A hand-driven bottle-top dispenser, made 8,000 times a year, needs a tube round its glass cylinder that carries the pump's end stop, up to 50 N of pull acting 22 mm off the axis, without touching the glass. Measured from the top face of the valve block, which has an outside M39 × 1 thread 8.5 mm long below that face, the glass is 35.5 mm across, flares to 37.3 mm in its last 3 mm and ends at 169 mm; a PP stop ring with a 40 mm bore sits on the tube's end at 170.2 mm and reaches over the glass, and the housing's 40.3 mm foot slides outside from 10 to 138 mm. A casing leaves 50 mm across from 7.5 mm below the face to 2 mm above it, then 40.6 mm, and its two ribs, 6.8 mm apart from radius 21.5 mm outward, must stop the tube unscrewing at whatever angle it tightens, through autoclaving at 121 °C and storage at −20 °C.

Glass inside and housing outside leave about 2 mm for the wall: 40 mm outside, with a 36 mm bore at the waist, 0.25 mm clear of the glass all round. I mould it in PP, which bears 121 °C and welds to the PP ring.

The bore widens at 0.5° both ways from a waist 70 mm up, where two cores meet. One 170 mm core with that draft would leave only 0.5 mm of wall; here the thinnest is 0.8 mm, at the top. The off-axis pull gives 50 / 98 + 1100 / 950 = 1.7 MPa there. It also bends the tube by 1100 × 169² / (2 × 1300 × 37,000) = 0.33 mm at the glass's rim, where the draft alone would leave only 0.21 mm round the flare, and the tube would touch the glass. So from 165 mm up the bore steps out, to 38.4 mm at the end, which leaves 0.54 mm round the flare.

A shoulder lands on the block's face and sets the height, above seven turns of thread. Sixteen lugs, 1.6 mm wide, surround the foot. They give a wrench its grip, and at most about 10° of further tightening brings one between the casing's ribs.

The end stands 1.2 mm above the glass because the tube shrinks by 170 × 0.00012 × 40 = 0.8 mm at −20 °C.

CAD program (build123d, mm):

```python
"""Cylinder guard. The valve block's top face, from which the brief measures, is at z = 45 (SOCKET_TOP)."""

import math
from build123d import *

FLOOR, SOCKET_TOP, GUARD_Z, GUARD_THREAD = 36, 45, 38, 39
GLASS_LENGTH = 178
GUARD_D, GUARD_BORE, GUARD_FOOT, GUARD_WAIST, DRAFT = 40, 36, 21.5, 115, math.tan(math.radians(0.5))
GUARD_LUGS, GUARD_LUG_H = 16, 1.5  # the casing's ribs find one, at whatever angle the thread comes tight
GUARD_TOP = FLOOR + GLASS_LENGTH + 1.2  # the stop ring stays off the glass at -20 C, where the guard is 0.8 shorter
GUARD_MOUTH, MOUTH_Z = 38.4, FLOOR + GLASS_LENGTH - 4  # clears the glass's flare when the pull on the stop bends the guard 0.33


def outline(plane, *points):
    """A closed outline on a plane; a third number rounds that corner."""
    with BuildSketch(plane) as sketch:
        Polygon(*[p[:2] for p in points], align=None)
        for p in points:
            if len(p) == 3:
                fillet(sketch.vertices().sort_by_distance((*p[:2], 0))[0], p[2])
    return sketch.sketch


def turned(*points, mode=Mode.ADD):
    return revolve(outline(Plane.XZ, *points), Axis.Z, mode=mode)


mouth = [(GUARD_MOUTH / 2 - DRAFT * (GUARD_TOP - z), z) for z in (GUARD_TOP, MOUTH_Z)]
bore = [(GUARD_BORE / 2 + DRAFT * abs(z - GUARD_WAIST), z) for z in (MOUTH_Z, GUARD_WAIST, SOCKET_TOP)]
with BuildPart() as guard:
    turned((GUARD_THREAD / 2, GUARD_Z), (GUARD_FOOT - 0.1, GUARD_Z), (GUARD_FOOT, SOCKET_TOP + 1.2), (GUARD_D / 2, SOCKET_TOP + 1.8), (GUARD_D / 2, GUARD_TOP),
           *mouth, *bore, (GUARD_THREAD / 2, SOCKET_TOP))
    with BuildSketch(Plane.XY.offset(SOCKET_TOP)), PolarLocations(GUARD_FOOT, GUARD_LUGS):  # for wrench and casing
        Rectangle(2 * GUARD_LUG_H, 1.6)
    extrude(amount=GUARD_Z - SOCKET_TOP, taper=1)

result = guard.part
```
